- 100,000 a year: folding arms that each carry one rotor of a small quadcopter, two per craft.
- Datum, mm: pivot axis; y along the arm, x to the right seen from above, z from the ground.
- Pivot: tapered post, 6.3 to 6.5 across, between bearing faces at z 46.8 and 55.2. The arm opens anticlockwise through 126° onto the ends of the bracket's side walls.
- Motor axis at y 47.5, seat at z 55.2: three M1.6 holes on a 9 mm circle, a 3.4 mm spigot, a 1.3 mm key hole 4.5 from the axis. The spinning bell is 18 across, from z 58.8.
- Below the motor, a leg takes screws at (±7.4, 50.1).
- A cover with a lamp closes the underside.
- Wires leave upward beside the pivot; plugs 5.6 × 1.8 and 3.6 × 2.7 must pass.
- Loads: 10 N upward at y 52.4; thrust 1.2 N; motor torque 0.013 N m.
- Blades pass above z 66.

The landing load rules: 10 N at y 52.4 bends the arm by 0.43 N m just outboard of the eye. A channel open below, 18 mm wide there and 8.2 mm high with 1.2 mm walls, sees about 11 MPa, against about 40 at which ABS yields. Moulded in ABS, it draws straight off its core, and the open side takes the wires and lamp.

The eye's bore has the post's draft, so the play stays between 0.2 and 0.3 mm along it. A square tab beside the eye meets the bracket's wall when the arm is open, and the arm's own side meets it when folded.

The motor sits on a 1.2 mm floor in a cup that rises to z 61.7 and shields the gap under the bell. The cup clears the bell by about 0.5 mm all round. A peg in the floor clocks the motor.

A 6.2 × 2.3 mm window passes the motor's plug through the floor. Beside the pivot, a curved slot 3.2 mm wide passes both plugs, and a rib pinches the wires against the side wall.

CAD program (FreeCAD, mm):

```python
"""Arm B. It is drawn as its mirror image, and mirrored to its true hand at the end, which changes the sign of each x."""

import math
import FreeCAD as App
import Part
from FreeCAD import Vector

WALL = 1.2
RIB = 0.9  # at its tip
DRAFT, RIB_DRAFT = 1.0, 0.6
GAP, LEAD_IN = 0.1, 0.3
PILOT = 1.35
BOSS = 3.8
JOURNAL = 6.4
CLIP_W = 2.9
CLIP_L = 3.0
ARM, ARM_LOW, ARM_TOP, ARM_CHAMFER = 47.5, 47.0, 55.2, 0.9
EYE_R, STOP_X, STOP_Y, WRIST_X, WRIST_Y = 9.3, 10.1, -5.5, 7.3, 41.0
CUP_R, CUP_TOP, CUP_CHAMFER, CUP_BORE = 11.5, 61.7, 1.4, 18.8
ARM_VENT_X, ARM_VENT_Y, ARM_VENT_PITCH, ARM_VENT = 4.2, 24.8, 5.5, (1.0, 3.0)
WIRE_R, WIRE_ANGLE, WIRE_SLOT_W, WIRE_SLOT_SPAN = 6.3, 192, 3.2, 36  # the slot passes the plugs, and swings as far to either side of the wires' clip in the bracket
MOTOR_WAY, MOTOR_WAY_Y, ARM_CLIP = (6.2, 2.3), -7.4, (-5.8, 14.0)  # the way passes the motor's plug
COVER_SCREWS, SEAT_Z = [(0.0, 13.0), (3.3, 34.2)], 49.7
LEG_SCREWS, LEG_PINS = [(-7.4, 2.6), (7.4, 2.6)], [(-4.6, -5.3), (4.6, -5.3)]  # from the motor's axis
LEG_PLATE = 1.8
LEG_SEAT = 50.1
ARM_LAMP_Y = 23.5
ARM_LAMP = (6.0, 11.0)
ARM_LAMP_Z = 49.4
SMALL_BOARD = 0.8
MOTOR_PCD = 9.0
MOTOR_SPIGOT = 3.4
KEY_D = 1.2
KEY_H = 0.9
MOTOR_KEY = (0, -MOTOR_PCD / 2)


def lean(height, angle=DRAFT):
    return height * math.tan(math.radians(angle))


def polar(r, angle):
    return r * math.cos(math.radians(angle)), r * math.sin(math.radians(angle))


def on_cup(spots):
    """Spots given from the motor's axis."""
    return [(x, y + ARM) for x, y in spots]


def centred(w, h, at=(0, 0)):
    x, y = at
    return [(x - w / 2, y - h / 2), (x + w / 2, y - h / 2), (x + w / 2, y + h / 2), (x - w / 2, y + h / 2)]


def moved_in(points, distance):
    """The corners of a convex, counterclockwise outline with each side moved in."""
    corners = []
    for i, (x, y) in enumerate(points):
        x0, y0 = points[i - 1]
        x1, y1 = points[(i + 1) % len(points)]
        before = Vector(x - x0, y - y0, 0).normalize()
        after = Vector(x1 - x, y1 - y, 0).normalize()
        shift = distance / (1 + before.dot(after))
        corners.append((x - (before.y + after.y) * shift, y + (before.x + after.x) * shift))
    return corners


def polygon(points, z):
    return Part.makePolygon([Vector(x, y, z) for x, y in points + points[:1]])


def slot(a, b, width, z):
    a, b = Vector(a[0], a[1], z), Vector(b[0], b[1], z)
    along = (b - a).normalize() * (width / 2)
    side = Vector(-along.y, along.x, 0)
    return Part.Wire([
        Part.LineSegment(a - side, b - side).toShape(),
        Part.Arc(b - side, b + along, b + side).toShape(),
        Part.LineSegment(b + side, a + side).toShape(),
        Part.Arc(a + side, a - along, a - side).toShape(),
    ])


def drafted(points, root, tip):
    """A feature that has the outline's size at its root and narrows toward its tip."""
    return Part.makeLoft([polygon(points, root), polygon(moved_in(points, lean(abs(tip - root))), tip)], True, True)


def drafted_slot(a, b, width, root, tip, draft=DRAFT):
    return Part.makeLoft([slot(a, b, width, root), slot(a, b, width - 2 * lean(abs(tip - root), draft), tip)], True, True)


def cones(spots, start, end, d_start, d_end):
    return [Part.makeCone(d_start / 2, d_end / 2, abs(end - start), Vector(x, y, start), Vector(0, 0, end - start)) for x, y in spots]


def bosses(spots, root, tip, d):
    """Round bosses, d across at the tip, with draft toward the root."""
    return cones(spots, root, tip, d + 2 * lean(abs(tip - root)), d)


def holes(spots, low, high, d):
    return [Part.makeCylinder(d / 2, high - low, Vector(x, y, low)) for x, y in spots]


def mouths(spots, at, inward, d):
    """Lead-in chamfers on holes of d that open at a height, and run up (1) or down (-1) from it."""
    return cones(spots, at, at + inward * (LEAD_IN + GAP), d + 2 * LEAD_IN, d - 2 * GAP)


def rib(a, b, root, tip, width=RIB):
    """A rib from a to b that has its width at the tip."""
    return drafted_slot(a, b, width + 2 * lean(abs(tip - root), RIB_DRAFT), root, tip, RIB_DRAFT)


def beam_plan(inset):
    return [(STOP_X - inset - 0.35, 0), (WRIST_X - inset, WRIST_Y), (inset - WRIST_X, WRIST_Y), (inset + GAP - EYE_R, 0)]


def arm_room(inset):
    low, high = ARM_LOW - 1, ARM_TOP - inset
    return (
        [drafted(beam_plan(inset - lean(1)), low, high)]
        + bosses([(0, 0)], low, high, 2 * (EYE_R - inset - GAP))
        + bosses([(0, ARM)], low, high, 2 * (CUP_R - inset - GAP))
    )


def motor_screws(at=0.0):
    return [(x, y + at) for x, y in (polar(MOTOR_PCD / 2, angle) for angle in (90, 210, 330))]


def lamp_pins():
    return [(1.8, ARM_LAMP_Y + k * (ARM_LAMP[1] / 2 - 1.2)) for k in (1, -1)]


def eye_bore():
    return bosses([(0, 0)], ARM_TOP + 1, ARM_LOW + WALL, JOURNAL + 0.15)


def wire_slot(low, high):
    start, end = WIRE_ANGLE - WIRE_SLOT_SPAN / 2, WIRE_ANGLE + WIRE_SLOT_SPAN / 2
    inner, outer = WIRE_R - WIRE_SLOT_W / 2, WIRE_R + WIRE_SLOT_W / 2

    def point(r, angle):
        x, y = polar(r, angle)
        return Vector(x, y, low)

    start_cap = point(WIRE_R, start) + Vector(*polar(WIRE_SLOT_W / 2, start - 90), 0)
    end_cap = point(WIRE_R, end) + Vector(*polar(WIRE_SLOT_W / 2, end + 90), 0)
    wire = Part.Wire([
        Part.Arc(point(outer, start), point(outer, WIRE_ANGLE), point(outer, end)).toShape(),
        Part.Arc(point(outer, end), end_cap, point(inner, end)).toShape(),
        Part.Arc(point(inner, end), point(inner, WIRE_ANGLE), point(inner, start)).toShape(),
        Part.Arc(point(inner, start), start_cap, point(outer, start)).toShape(),
    ])
    return Part.Face(wire).extrude(Vector(0, 0, high - low))


def arm():
    roof, cover, plate = ARM_TOP - WALL, ARM_LOW + WALL, ARM_LOW + LEG_PLATE

    piece = drafted([(STOP_X, STOP_Y), (WRIST_X, WRIST_Y), (-WRIST_X, WRIST_Y), (GAP - EYE_R, 0), (0, STOP_Y)], ARM_LOW, ARM_TOP)
    top_edges = [e for e in piece.Edges if e.CenterOfMass.z > ARM_TOP - 0.01]
    piece = piece.makeChamfer(ARM_CHAMFER, sorted(top_edges, key=lambda e: e.Length)[-2:])
    eye = Part.makeCone(EYE_R, EYE_R - lean(ARM_TOP - ARM_LOW), ARM_TOP - ARM_LOW, Vector(0, 0, ARM_LOW))
    piece = piece.fuse(eye).removeSplitter()
    shoulder = CUP_R - lean(CUP_TOP - ARM_LOW)
    shoulder_z = CUP_TOP - CUP_CHAMFER - 0.3
    cup = Part.makeCone(CUP_R, shoulder, shoulder_z - ARM_LOW, Vector(0, ARM, ARM_LOW))
    cup = cup.fuse(Part.makeCone(shoulder, shoulder - CUP_CHAMFER + 0.2, CUP_TOP - shoulder_z, Vector(0, ARM, shoulder_z)))
    piece = piece.fuse(cup).removeSplitter()
    piece = piece.cut(bosses([(0, ARM)], CUP_TOP, ARM_TOP, CUP_BORE))
    for room in arm_room(WALL):
        piece = piece.cut(room)
    piece = piece.removeSplitter()

    # Bearing tube, the cover's bosses, two pins that hold the lamp board down, and the rib that pinches the wires against the wall
    piece = piece.fuse(bosses([(0, 0)], roof, cover, JOURNAL + 2.3)).removeSplitter()
    piece = piece.cut(eye_bore())
    piece = piece.cut(mouths([(0, 0)], ARM_TOP, -1, JOURNAL + 0.4))
    piece = piece.fuse(bosses(COVER_SCREWS, roof, SEAT_Z, BOSS)).removeSplitter()
    piece = piece.cut(holes(COVER_SCREWS, SEAT_Z, roof + 0.3, PILOT))
    piece = piece.fuse(bosses(lamp_pins(), roof, ARM_LAMP_Z + SMALL_BOARD, 1.4))
    x, y = ARM_CLIP[0] + (CLIP_W + RIB) / 2, ARM_CLIP[1]
    piece = piece.fuse(rib((x, y - CLIP_L / 2), (x, y + CLIP_L / 2), roof, roof - 3)).removeSplitter()

    # For the leg: two bosses on the cup's wall, and a rib and two pins that its plate bears on
    for x, y in LEG_SCREWS:
        piece = piece.fuse(drafted_slot((x, ARM + y), (1.12 * x, ARM + 1.12 * y), BOSS + 0.2, roof, LEG_SEAT))
    piece = piece.removeSplitter()
    piece = piece.cut(holes(on_cup(LEG_SCREWS), LEG_SEAT, roof + 0.3, PILOT))
    piece = piece.fuse(drafted(centred(1.6, 2.6, at=(0, ARM + CUP_R - WALL - 0.8)), roof, plate))
    piece = piece.fuse(bosses(on_cup(LEG_PINS), roof, plate, 2.2)).removeSplitter()

    # On and through the roof: the motor's screws, pilot and key, wire ways, vents
    piece = piece.cut(holes(motor_screws(ARM), roof, ARM_TOP, 1.8))
    piece = piece.cut(holes([(0, ARM)], roof, ARM_TOP, MOTOR_SPIGOT + GAP))
    piece = piece.cut(mouths([(0, ARM)], ARM_TOP, -1, MOTOR_SPIGOT + GAP))
    x, y = MOTOR_KEY[0], ARM + MOTOR_KEY[1]
    key = Part.makeCylinder(KEY_D / 2, KEY_H - LEAD_IN, Vector(x, y, ARM_TOP))
    key = key.fuse(Part.makeCone(KEY_D / 2, KEY_D / 2 - LEAD_IN, LEAD_IN, Vector(x, y, ARM_TOP + KEY_H - LEAD_IN)))
    piece = piece.fuse(key).removeSplitter()
    way = Part.makeBox(MOTOR_WAY[0], MOTOR_WAY[1], WALL, Vector(-MOTOR_WAY[0] / 2, ARM + MOTOR_WAY_Y - MOTOR_WAY[1] / 2, roof))
    way = way.makeFillet(0.8, [e for e in way.Edges if e.BoundBox.ZLength > WALL / 2])
    piece = piece.cut(way)
    piece = piece.cut(wire_slot(roof, ARM_TOP))
    w, h = ARM_VENT
    vents = [
        Part.makeBox(w, h, WALL, Vector(i * ARM_VENT_X - w / 2, ARM_VENT_Y + j * ARM_VENT_PITCH - h / 2, roof))
        for i in (-1, 1)
        for j in (-1, 0, 1)
    ]
    return piece.cut(vents).removeSplitter()


result = arm().mirror(Vector(0, 0, 0), Vector(1, 0, 0))
Part.show(result)
```
